A toy tank has a round tracking dome that glows red in the middle. We need the window for it, 100,000 a year.

The dome is a plastic half sphere with an outer radius of 7.2. All heights count from the sphere's centre, outward along the axis. A hole 4.66 across goes through the crown. On the inside it widens to 6.1, which leaves a flat seat at height 5.7, facing inward. The light comes from a red 3 mm LED on the axis, whose tip is at 3.3.

From outside the window should carry on the dome's curve, and the LED should not be seen as a sharp point. A child may press on it with a thumb, 20 N, or pick at it with a nail; it must neither fall in nor come out, because it is small enough to swallow.

The danger is a small part coming loose, so the lens goes in from inside and has a flange 5.8 across and 1 thick behind the seat. It can't be pulled out at all. Against a thumb it is glued, on the seat and round the stem: 20 N over about 25 mm² is 0.8 MPa.

The stem is 4.6 across in the 4.66 hole. Its rim ends level with the sphere, 1.12 above the seat, so a nail finds no edge. From there the face domes up by 0.5 and stands only 0.12 proud of the sphere at the middle.

The back is hollowed, 2.8 across at its mouth. That leaves about 1.0 of wall at the stem's foot and 1.3 at the crown, so the lens cools evenly and shows no sink. The hollow's roof is a cone that slopes by 9°. Left smooth, it would bend the light by only about 5° and not scatter it, and the LED would show as a sharp point. The roof is also only 2.6 across behind a face of 4.6, and round it the LED shines through the flange's back. So the mould gives the whole back, hollow and flange, a matt, spark-eroded texture of about Ra 2 µm. Its tiny slopes, about 15° to every side, bend the light by about 9° each way. The LED's chip lies about 2 below its tip, so 4.6 behind the roof, and 4.6 × tan 9° is 0.73: it shows as a soft spot about 1.5 across. The hollow's wall tapers by 5°, so it still comes off the core.

Red polycarbonate, injection moulded: clear, and tough in thin sections. The gate is on the flange, out of sight.

The part in CadQuery (millimetres):

```python
"""Red lens. z = 0 is the dome's seat, 5.7 out from the sphere's centre, and z points outward."""

import cadquery as cq

DOME_D = 14.4
RED_LENS_D = 4.6
RED_LENS_SEAT = 5.7


def dome_height(radius):
    return ((DOME_D / 2) ** 2 - radius**2) ** 0.5


def make_red_lens():
    """The hollow and the flange's back are matt, spark-eroded to about Ra 2, so that the LED doesn't show as a point."""
    r, rim = RED_LENS_D / 2, dome_height(RED_LENS_D / 2) - RED_LENS_SEAT
    top = rim + 0.5
    crown_r = (r**2 + 0.5**2) / (2 * 0.5)  # level at the axis, 0.5 down at the rim
    return (
        cq.Workplane("XZ")
        .polyline([(0, top), (0, 0.3), (r - 1, 0.1), (r - 0.9, -1), (r + 0.6, -1), (r + 0.6, 0), (r, 0), (r, rim)])
        .threePointArc((r / 2, top - crown_r + (crown_r**2 - (r / 2) ** 2) ** 0.5), (0, top))
        .close()
        .revolve(360, (0, 0, 0), (0, 1, 0))
    )


result = make_red_lens()
```
